- This screw lifts one end of a beam that carries a pipe. A hand-turned nut raises it; the screw itself must not turn.
- Datum: underside of the steel eye on its upper end, heights downward negative. The eye is 40 mm high with a 28 mm through bore, chamfered 1.5 mm at its lower mouth, and a 6 mm cross hole at +20.
- The nut has a Tr36 x 6 thread, 48 mm long, and above it a pocket 42 mm wide and 10 mm deep. The eye comes to rest on the nut.
- A bronze sleeve, 28.05 mm bore and 34 mm long, sits at the lower end from −440 to −406. Two 6 mm pins cross it at −431 and −417, square to the eye's hole.
- Travel 305 mm, through a 36.1 mm guide, whose lower end stops the sleeve at full lift.
- Load: 8.9 kN down; bending of 540 N m in the thread at full lift.
- 1,200 a year, greased.

Bending governs. On the 29 mm thread root, 540 N m gives 225 MPa before any notch effect, so I use heat-treated 42CrMo4 bar, turned and screw-cut.

The thread runs from −406 to −20: it fills the whole nut at full lift, and 38 of its 48 mm with the eye right down. Above it a 10.5 mm relief, 28 mm in diameter, lets the threading tool run out.

A 35 mm collar, 9.5 mm long, carries the eye. Allowing for the eye's chamfer, 8.9 kN on the ring from 31 to 35 mm is 43 MPa. The collar passes into the nut's pocket with 3.5 mm to spare all round and 0.5 mm below. A 10 mm collar would be as long as the pocket is deep, and its rim could land on the pocket's floor before the eye lands on the nut.

The upper spigot is 28.03 mm in diameter and 40 mm long: a 0.03 mm press fit through the whole eye, cross-pinned, with no weld on hardened steel. Its R1 root lies inside the eye's chamfer.

The lower spigot is 28 mm and takes the sleeve with two 6 mm cross holes. It ends 1 mm inside the sleeve.

CAD program (build123d, mm):

```python
"""Height screw, upright. z = 0 is the sleeve's lower end, 440 below the eye's underside."""

import math
from build123d import *

LEAD_IN = 1
POST_TOP = 376
STROKE = 305
SCREW_D, SCREW_PITCH, SCREW_ROOT, FLANK_ANGLE, FLANK_PLAY = 36, 6, 29, 30, 0.2  # at full lift it bears a tenth of the load along the pipe
SCREW_Z, SCREW_COLLAR, SPIGOT_D, SCREW_END, RELIEF = 8, 35, 28, 1, 10
COLLAR_L = 9.5  # 0.5 short of the pocket's depth, so the eye lands on the nut first
SPIGOT_FIT = SPIGOT_D + 0.03
SPIGOT_FILLET = 1
THRUST_WASHER = 1
THRUST_CAGE = 3
THRUST_T = THRUST_CAGE + 2 * THRUST_WASHER
CAP_FLOOR = 6
BUSH_IN = 29
BUSH_FLANGE = 3
CAP_Z = POST_TOP + BUSH_FLANGE
SLEEVE_L = POST_TOP - BUSH_IN - SCREW_Z - STROKE
SLEEVE_PIN = 6
SLEEVE_PINS = (9, 23)  # they take the nut's full pull at the top stop
NUT_Z = CAP_Z + CAP_FLOOR + THRUST_T
PIVOT_Z = 468
EYE = 40
FOOTED = (Align.CENTER, Align.CENTER, Align.MIN)


def rod(d, z0, z1, mode=Mode.ADD):
    """A round length on the z axis of the part in hand."""
    add(Solid.make_cylinder(d / 2, z1 - z0, Plane.XY.offset(z0)), mode=mode)


def rims(part, *diameters):
    """The round edges of these diameters."""
    return part.edges().filter_by(GeomType.CIRCLE).filter_by(lambda edge: any(math.isclose(2 * edge.radius, d) for d in diameters))


SCREW_L = PIVOT_Z - EYE / 2 - SCREW_Z
THREAD_TOP = SCREW_L - 2 * RELIEF


def gap_width(r, opens):
    """Of the thread's gap at a radius; it opens outward (1) or inward (-1)."""
    return SCREW_PITCH / 2 + FLANK_PLAY + opens * (2 * r - SCREW_D + SCREW_PITCH / 2) * math.tan(math.radians(FLANK_ANGLE / 2))


def thread_gap(inner, outer, opens):
    """One turn of the thread's gap between two radii."""
    def half(r):
        return gap_width(r, opens) / 2

    with BuildPart() as gap:
        with BuildLine() as helix:
            Helix(SCREW_PITCH, SCREW_PITCH, inner)
        with BuildSketch(Plane.XZ):
            Polygon((inner, -half(inner)), (outer, -half(outer)), (outer, half(outer)), (inner, half(inner)), align=None)
        sweep(path=helix.line, is_frenet=True)
    return gap.part


gap = thread_gap(SCREW_ROOT / 2, SCREW_D / 2 + 0.5, 1)
starts = [NUT_Z - SCREW_Z + k * SCREW_PITCH for k in range(-64, 10)]
with BuildPart() as screw:
    rod(SPIGOT_D, SCREW_END, SCREW_L - COLLAR_L)
    rod(SCREW_COLLAR, SCREW_L - COLLAR_L, SCREW_L)  # the eye sits on this collar
    rod(SPIGOT_FIT, SCREW_L, SCREW_L + EYE)
    ends = screw.edges().filter_by(GeomType.CIRCLE).sort_by(Axis.Z)
    chamfer([ends[0], ends[-1]], LEAD_IN)
    fillet(rims(screw, SPIGOT_FIT).sort_by(Axis.Z)[0], SPIGOT_FILLET)
    with Locations((0, 0, SLEEVE_L)):
        Cylinder(SCREW_D / 2, THREAD_TOP - SLEEVE_L, rotation=(0, 0, 45), align=FOOTED)
    chamfer(rims(screw, SCREW_D).sort_by(Axis.Z)[0], 2 * LEAD_IN)
    with Locations(*[(0, 0, z) for z in starts if SLEEVE_L - 1.5 * SCREW_PITCH < z < THREAD_TOP + 2]):
        add(gap, mode=Mode.SUBTRACT)
    with Locations((0, 0, SCREW_L + EYE / 2)):
        Cylinder(SLEEVE_PIN / 2, SCREW_D, rotation=(0, 90, 0), mode=Mode.SUBTRACT)
    with Locations(*[(0, 0, z) for z in SLEEVE_PINS]):
        Cylinder(SLEEVE_PIN / 2, SCREW_D, rotation=(90, 0, 0), mode=Mode.SUBTRACT)

result = screw.part
```
